A glider banks by swinging its battery carriage about the hull's axis, and the lower the moving mass, the more it banks. Add at least 0.1 kg at the carriage's aft end, as low as the space allows.

From the hull's axis, x across and y up: the hull's bore is 70 mm; guide rods of 5 mm run through at (±25.5, -10); the carriage offers two M3 threads at (±22.6, -19.3). Along the axis there are 16 mm. The part also stops the 200 g battery from sliding out aft, through a foam pad 24 × 12 mm stuck on at (0, -21.5). Its aft face is the travel's end stop, against a plate that reaches down to y = -15. The drive can push with 60 N there, and nothing may stand proud of the face. Dry air, 20 a year.

The free space below the rods is a segment of a circle, so the weight is one. Its 34 mm radius leaves 1 mm to the bore as it swings, and its flat top at y = -13.5 passes 1 mm under the rods.

Using all 16 mm of length, brass gives 14.4 cm³ × 8.5 = 0.12 kg, with its centre 22 mm below the axis. Aluminium in the same space would give under 0.04 kg.

The segment reaches across the lower part of the battery's end, so it closes the carriage and backs the foam pad. Two M3 screws go through its full thickness. They are countersunk, so nothing stands proud of the aft face. Its top 1.5 mm overlaps the end plate and forms the stop. The corners are rounded to 2 mm.

It is milled from brass bar: one outline and two holes.

The model, in build123d:

```python
"""Carriage weight. Closes the battery's sleeve and puts the moving mass low."""

from build123d import *

def mirrored(u, v):
    return [(-u, v), (u, v)]


CLEAR = {1.6: 1.8, 2: 2.4, 3: 3.4, 4: 4.3}
SINK_D = 6.8  # ISO 10642 M3
BALLAST_R, BALLAST_V, BALLAST_T, BALLAST_SCREWS = 34, -13.5, 16, mirrored(22.6, -19.3)
DOWN = (Align.CENTER, Align.CENTER, Align.MAX)


def level(z, points, facing=1):
    """Places on a face at height z that looks up (1) or down (-1)."""
    return Locations(*[Location((u, v, z), (0 if facing > 0 else 180, 0, 0)) for u, v in points])


def bore(d, depth, lead=0):
    """A flat-bottomed hole at the current places, with a lead-in."""
    Cylinder(d / 2, depth, align=DOWN, mode=Mode.SUBTRACT)
    if lead:
        Cone(d / 2, d / 2 + lead, lead, align=DOWN, mode=Mode.SUBTRACT)


def countersink(depth):
    """For an M3 countersunk screw."""
    bore(CLEAR[3], depth, (SINK_D - CLEAR[3]) / 2)


def ballast_outline():
    with BuildSketch() as outline:
        Circle(BALLAST_R)
        with Locations((0, BALLAST_V)):
            Rectangle(3 * BALLAST_R, BALLAST_R, align=(Align.CENTER, Align.MAX), mode=Mode.INTERSECT)
        fillet(outline.vertices(), 2)
    return outline.sketch


outline = ballast_outline()
with BuildPart() as weight:
    extrude(outline, BALLAST_T)
    with level(BALLAST_T, BALLAST_SCREWS):
        countersink(BALLAST_T)

result = weight.part
```
